Three elements meet at each front corner of a toy tank's deck, and nothing yet ties them together. Design the piece that does, in the brick system's 8 mm grid. Take the middle of a 16 x 16 mm field as datum, with z = 0 on the elements' tops.

- One stud of each element stands in the field, at (−4, −4), (4, −4) and (−4, 4). Studs are 4.84 mm across and 1.8 mm high.
- At (4, 4) the deck is one plate lower. That place stays open, so that its stud can be reached.
- The top lies at z = 3.2 and takes further elements.
- A child presses it on and prises it off by hand, many times.
- Two per tank, 100,000 a year.

The three studs form an L, and so does the plate: a 2 x 2 with one place left out. A square one would hang over the lower deck and cover its stud.

With no group of four studs there is no room for the usual tube. Two posts of 3.2 mm do its work, one between each pair of neighbouring studs. Together with walls 1.5 mm thick they leave 4.8 mm for each 4.84 mm stud, and that 0.04 mm is the grip. The sockets are 2.1 mm deep and their walls have no draft, so these hold a stud over nearly its full height.

ABS suits this: it springs back after many pressings and moulds to the 0.02 mm that the grip needs. The outside has 0.6° of draft and stands 0.1 mm back from the grid, so neighbours do not jam. A two-plate mould without slides makes it, with a hot runner that feeds it on the end of a stud: a plain runner lies in the parting plane, at the plate's foot, and does not reach there.

CAD program (CadQuery, mm):

```python
"""Corner plate."""

import math
import cadquery as cq

PITCH = 8.0
PLATE = 3.2
PLAY = 0.1  # each side of an element stands back from the grid
SOCKET = 4.8  # nominal stud: the room between walls and tubes
CLUTCH = 0.04  # the stud is so much larger; it relies on the 0.02 that brick moulds are held to
STUD_D = SOCKET + CLUTCH
STUD_H = 1.8
STUD_EDGE = 0.2
STUD_CORE_D, STUD_CORE_H = 2.6, 1.6  # studs are cored from below
WALL = (PITCH - SOCKET) / 2 - PLAY
ROOF = 1.1
SOCKET_H = PLATE - ROOF  # so deep the socket has no draft
POST_D = PITCH - SOCKET
DRAFT = 0.6  # degrees
TAPER = math.tan(math.radians(DRAFT))

half = PITCH / 2
spots = [(-half, -half), (-half, half), (half, -half)]
posts = [(-half, 0), (0, -half)]  # between the two studs of a single row


def corner(inset, height, taper=0):
    """Two crossing arms, standing back from the grid by inset."""
    length, width = 2 * PITCH - 2 * inset, PITCH - 2 * inset
    upright = cq.Workplane("XY").center(-half, 0).rect(width, length).extrude(height, taper=taper)
    level = cq.Workplane("XY").center(0, -half).rect(length, width).extrude(height, taper=taper)
    return upright.union(level)


# The posts have their size where a stud's end meets them
foot = POST_D - 2 * TAPER * (STUD_H - STUD_EDGE)
columns = cq.Workplane("XY").pushPoints(posts).circle(foot / 2).extrude(SOCKET_H, taper=-DRAFT)

# The hollow under the element, in which walls and posts grip the studs below
underside = corner(PLAY + WALL, SOCKET_H).cut(columns)

studs = (
    cq.Workplane("XY", origin=(0, 0, PLATE))
    .pushPoints(spots)
    .circle(STUD_D / 2)
    .extrude(STUD_H)
    .faces(">Z")
    .edges()
    .chamfer(STUD_EDGE)
)

cores = (
    cq.Workplane("XY", origin=(0, 0, PLATE - ROOF))
    .pushPoints(spots)
    .circle(STUD_CORE_D / 2)
    .extrude(STUD_CORE_H, taper=math.degrees(math.atan(STUD_EDGE / STUD_CORE_H)))
)

result = corner(PLAY, PLATE, DRAFT).cut(underside).union(studs).cut(cores)
```
